Every head of a massage robot needs the same metal back, which plugs into a coupling on the arm. The coupling has a 62 mm face, a 28 mm bore 21 mm deep, a 4 mm dowel standing 5 mm proud at 23 mm from the axis and, opposite it, a 5 mm plunger that enters 4 mm into the plugged part, 15 mm below the face; on the other side, the plastic head has a socket 44 mm wide and 16.5 mm deep, with two opposite radial M4 screws 10 mm inside its rim, at 100° from the plunger. The coupling's rim has two like dimples, at 108° and 36° from the plunger; all angles run anticlockwise, seen from the head. The therapist must see which way round it goes, the head's tip brings 12.3 N m at the coupling's face, and each machine has two heads, so 400 are needed a year.

The plug is handled daily and carries 12.3 N m, so I turn it from 6061-T6 and anodise it. Its stem is 27.96 mm in diameter and 20 mm long. It slides in by hand with 0.04 mm of play, and the 62 mm shoulder seats before the stem touches bottom.

A reamed 4.1 mm hole, 6 mm deep, takes the dowel. A 5.1 mm hole in the stem takes the plunger. Two grooves 0.8 mm deep along the rim, at 108° and 36°, line up with the coupling's dimples and show the therapist how to turn the head. One groove wouldn't do: the dimples look alike, and at the wrong one the dowel holds the head 5 mm off its seat, unlatched. With two, both pairs line up in one position only.

Toward the head, a spigot 43.7 mm across and 16 mm long fills the socket. Its wall is nearly 8 mm, enough for two M4 threads cut straight into it. The middle is bored out, 16 mm through the stem and 28 mm behind it, to save weight on the arm.

CAD program (build123d, mm):

```python
"""Tool plate."""

from build123d import *

HERE = Location()
FLIP = Rot(X=180)
TO_RIGHT = Rot(Y=90)
PITCH = {2: 0.4, 2.5: 0.45, 3: 0.5, 4: 0.7, 5: 0.8, 6: 1, 8: 1.25, 12: 1.75}
SLIP = 0.04
LEAD_IN = 0.3
TOOL_D = 62
SENSOR_CIRCLE = 46
COUPLING_LONG, TOOL_PLATE, STEM_D, STEM_LONG, NECK_D, NECK_DEEP = 26, 19.5, 28, 20, 44, 16
LATCH_Z = 11
NECK_ANGLE = 100
INDEX_D, INDEX_DEEP, INDEX_ANGLES = 8, 0.8, (108, 36)  # the two grooves on a head line up with the coupling's two dimples in one position only


def outline(points, radius=0):
    """A flat face through the corners (x, y) or (x, y, radius)."""
    with BuildSketch(mode=Mode.PRIVATE) as sketch:
        corners = [p[:2] for p in points]
        clockwise = sum(a[0] * b[1] - a[1] * b[0] for a, b in zip(corners, corners[1:] + corners[:1])) < 0
        Polygon(*(corners[::-1] if clockwise else corners), align=None)
        for p in points:
            if r := p[2] if len(p) > 2 else radius:
                fillet(sketch.vertices().sort_by_distance((*p[:2], 0))[0], r)
    return sketch.sketch.face()


def turn(profile, at=HERE, mode=Mode.ADD):
    """Revolves a profile of (diameter, z) or (diameter, z, radius) about z of the frame at."""
    face = outline([(p[0] / 2, *p[1:]) for p in profile])
    revolve(face.moved(at * Rot(X=90)), Axis(at.position, Plane(at).z_dir), mode=mode)


def rods(places, d, z0, z1, mode=Mode.ADD):
    with Locations(*[place * Pos(0, 0, (z0 + z1) / 2) for place in places]):
        Cylinder(d / 2, abs(z1 - z0), mode=mode)


def bores(places, d, z0, z1):
    rods(places, d, z0, z1, Mode.SUBTRACT)


def circle_of(d, count, z=0, phase=0, at=HERE):
    """Places on a bolt circle; phase is in pitches."""
    return [at * Rot(Z=360 * (k + phase) / count) * Pos(d / 2, 0, z) for k in range(count)]


def sleeve(inside, outside, z0, z1):
    return [(inside, z0), (outside, z0), (outside, z1), (inside, z1)]


def broken(profile, size=LEAD_IN):
    """A turned profile with its square outer corners chamfered."""
    points = [Vector(d / 2, z) for d, z in profile]
    sense = sum(a.cross(b).Z for a, b in zip(points, points[1:] + points[:1]))
    out = []
    for a, b, c in zip(points[-1:] + points, points, points[1:] + points[:1]):
        square = abs((b - a).dot(c - b)) < 1e-6 and (b - a).cross(c - b).Z * sense > 0
        if square and b.X > 0 and min((b - a).length, (c - b).length) > 2.9 * size:
            out += [b + (a - b).normalized() * size, b + (c - b).normalized() * size]
        else:
            out.append(b)
    return [(2 * p.X, p.Y) for p in out]


HOLES = []  # (kind, place, diameter, depth, blind) of every machined hole; the drilling cycles are written from it


def drill(places, d, depth, kind="drill", blind=False, tip=0.18):
    """Holes down from each place: "drill", "tap", "ream", "counterbore" or "countersink"."""
    core = d - PITCH[d] if kind == "tap" else d - 0.2 * (kind == "ream")
    full = depth + (2 * PITCH[d] if kind == "tap" else 0.6 * (kind == "ream"))
    if kind == "countersink":
        profile = [(0, 0), (d, 0), (0, -d / 2)]
    elif blind:
        profile = list(dict.fromkeys([(0, 0), (d, 0), (d, -depth), (core, -depth), (core, -full), (0, -full - tip * core)]))
    else:
        profile = sleeve(0, d, 0, -depth)
    with BuildPart(mode=Mode.PRIVATE) as tool:
        turn(profile)
    add([tool.part.moved(place) for place in places], mode=Mode.SUBTRACT)
    HOLES.extend((kind, place, d, depth, blind) for place in places)


def tap(places, d, depth, blind=True):
    drill(places, d, depth, "tap", blind)


def ream(places, d, depth, blind=False):
    drill(places, d, depth, "ream", blind)


COUPLING_DOWEL = Pos(-SENSOR_CIRCLE / 2, 0, 0)
INDEX_AT = [Rot(Z=angle) * Pos((TOOL_D + INDEX_D) / 2 - INDEX_DEEP, 0, 0) for angle in INDEX_ANGLES]


def neck_screws(radius):
    return [place * TO_RIGHT for place in circle_of(2 * radius, 2, TOOL_PLATE + 10, 0, Rot(Z=NECK_ANGLE))]


end = TOOL_PLATE + NECK_DEEP
with BuildPart() as plate:
    turn(broken([(16, -STEM_LONG), (STEM_D - SLIP, -STEM_LONG), (STEM_D - SLIP, 0), (TOOL_D, 0), (TOOL_D, TOOL_PLATE), (NECK_D - 0.3, TOOL_PLATE), (NECK_D - 0.3, end),
                 (28, end), (28, 8), (16, 8)], 0.8))
    bores(INDEX_AT, INDEX_D, 0, TOOL_PLATE)
    ream([COUPLING_DOWEL * FLIP], 4.1, 6, blind=True)
    ream([Pos(STEM_D / 2, 0, LATCH_Z - COUPLING_LONG) * TO_RIGHT], 5.1, 8)
    tap(neck_screws(NECK_D / 2), 4, 9, blind=False)

result = plate.part
```
